This is the moving end of a telescopic rail under a patient's calf. All distances run from the end that faces the fixed rail.
- The fixed rail is a 32 mm round tube; the two should look like one.
- A plastic bush, 29.5 mm outside and 56 long with a 34 mm flange, is pressed into this end and holds a 25 mm bar.
- An M5 screw enters the bar from below at 16.
- A 12 mm square post stands on top at 41. The 8 mm square stem inside it must be able to sink into the rail; bush and bar each have a 12.5 mm cross hole there to let it through.
- A 16 mm grip tube crosses horizontally at 73.
- A standard push-in tube plug, 7 deep, closes the far end.
- Leg and drive press on the post with up to 230 N.
- 400 a year.

Stock 32 x 1.5 mm mild steel tube matches the fixed rail, takes the standard plug and welds to post and grip. It is sawn to 100 mm, which leaves 12 mm between the grip tube and the plug.

The front end is bored to 29.4 mm for 57 mm, so the bush presses in over its whole length and its flange meets the sawn face. The wall there is still 1.3 mm. Even with the full lever of 41 mm, 230 N makes 9.4 N m, or 10 MPa over the section's 925 mm³ before the holes.

The stem sinks through a 9.5 mm square window in the top wall only. The grip tube passes through both walls in 16.25 mm holes and can be welded at each. A 5.5 mm hole underneath clears the bar's screw.

CAD program (build123d, mm):

```python
"""Extension tube. x runs along the rail and z up; the end that faces the fixed rail lies at x = 154."""

import math
from build123d import *

TUBE_D = 32
TUBE_WALL = 1.5
RAIL_END = 122
CLAMP_X = 106
EXTENSION_X = (154, 254)
BUSH_L = 56
BUSH_SEAT = 29.4
GRIP_X = 227
GRIP_TUBE = (16, 1.5)
POST_X = 195
STEM_WINDOW = (9.5, 1.6)
CLEAR = {3: 3.4, 4: 4.5, 5: 5.5, 6: 6.6, 8: 9}


def tan(angle):
    return math.tan(math.radians(angle))


def outline(points, plane=Plane.XY):
    """A closed outline; a third number at a point rounds that corner."""
    with BuildSketch() as sketch:
        Polygon(*[p[:2] for p in points], align=None)
        for x, y, radius in (p for p in points if len(p) > 2):
            fillet(sketch.vertices().sort_by_distance((x, y, 0))[0], radius)
    face = sketch.face()
    return plane * (face if face.normal_at().Z > 0 else -face)


def bore(at, along, d, depth, point=False):
    plane = Plane(at, z_dir=along)
    add(Solid.make_cylinder(d / 2, depth, plane), mode=Mode.SUBTRACT)
    if point:
        add(Solid.make_cone(d / 2, 0, d / 2 / tan(59), plane.offset(depth)), mode=Mode.SUBTRACT)


def round_tube(d, wall):
    with BuildSketch() as sketch:
        Circle(d / 2)
        Circle(d / 2 - wall, mode=Mode.SUBTRACT)
    return sketch.face()


def along_x(section, x0, x1):
    extrude(Plane.YZ.offset(x0) * section, x1 - x0, dir=(1, 0, 0))


def grid_outline(x0, x1, half, radius=0):
    corner = (radius,) if radius else ()
    return [(x0, -half, *corner), (x1, -half, *corner), (x1, half, *corner), (x0, half, *corner)]


BAR_SCREW_X = EXTENSION_X[0] + RAIL_END - CLAMP_X


def stem_window():
    size, radius = STEM_WINDOW
    return outline(grid_outline(POST_X - size / 2, POST_X + size / 2, size / 2, radius))


with BuildPart() as tube:
    along_x(round_tube(TUBE_D, TUBE_WALL), *EXTENSION_X)
    bore((EXTENSION_X[0], 0, 0), (1, 0, 0), BUSH_SEAT, BUSH_L + 1)
    bore((GRIP_X, -TUBE_D, 0), (0, 1, 0), GRIP_TUBE[0] + 0.25, 2 * TUBE_D)
    bore((BAR_SCREW_X, 0, 0), (0, 0, -1), CLEAR[5], TUBE_D)
    extrude(stem_window(), TUBE_D, mode=Mode.SUBTRACT)

result = tube.part
```
